The moving piece of a relief valve has to hold back oil at 700 bar on the edge of a 1.2 mm hole, lift by up to 1 mm and reseat tightly each time. From that edge the hole widens as a 118 degree drill point to a plain 11 mm bore, reached after 2.9 mm, and a 5 mm drain opens into the bore's side with its centre at 4.5 mm. A spring of 6.3 mm inside and 8.8 mm outside diameter presses on the piece with 79.5 N, and its near end stands 4.45 mm from the edge; 2,000 a year.

At 700 bar the oil pushes on the 1.2 mm seat with 79 N, so the given spring opens it at about 703 bar.

A 90 degree cone does the sealing. Its tip is 0.7 mm across and enters the hole by 0.25 mm. Such a small seat wears quickly unless both sides are hard, so the piece is 100Cr6, turned, hardened and ground.

A short cone alone would tip under the spring. A flange of 10.7 mm therefore runs in the 11 mm bore and keeps the cone near the axis. It starts 3.25 mm from the seat, just past the drill point, and the drain still opens partly ahead of it, so escaping oil has a free way out.

The flange is 1.2 mm thick and carries the spring. A 5.8 mm stem, 5 mm long, centres the coils.

CAD program (CadQuery, mm):

```python
"""Relief cone. Z runs from its tip toward the spring; the closed valve's seat edge lies at z = 0.25."""

import math
import cadquery as cq

BREAK = 0.5
CONE_ANGLE, CONE_TIP_D, CONE_D, CONE_FLANGE_D, CONE_FLANGE_AT, CONE_FLANGE_T, CONE_STEM_D, CONE_STEM_L = 90, 0.7, 3.5, 10.7, 3.5, 1.2, 5.8, 5


def turned(*corners):
    """A solid about Z from the corners (diameter, z) of its half section."""
    return (
        cq.Workplane("XZ")
        .polyline([(d / 2, z) for d, z in corners])
        .close()
        .revolve(360, (0, 0), (0, 1))
    )


cone, back = (CONE_D - CONE_TIP_D) / 2 / math.tan(math.radians(CONE_ANGLE / 2)), CONE_FLANGE_AT + CONE_FLANGE_T
poppet = (
    turned((0, 0), (CONE_TIP_D, 0), (CONE_D, cone), (CONE_D, CONE_FLANGE_AT), (CONE_FLANGE_D, CONE_FLANGE_AT), (CONE_FLANGE_D, back),
           (CONE_STEM_D, back), (CONE_STEM_D, back + CONE_STEM_L), (0, back + CONE_STEM_L))
    .faces(">Z")
    .edges()
    .chamfer(BREAK)
)

result = poppet
```
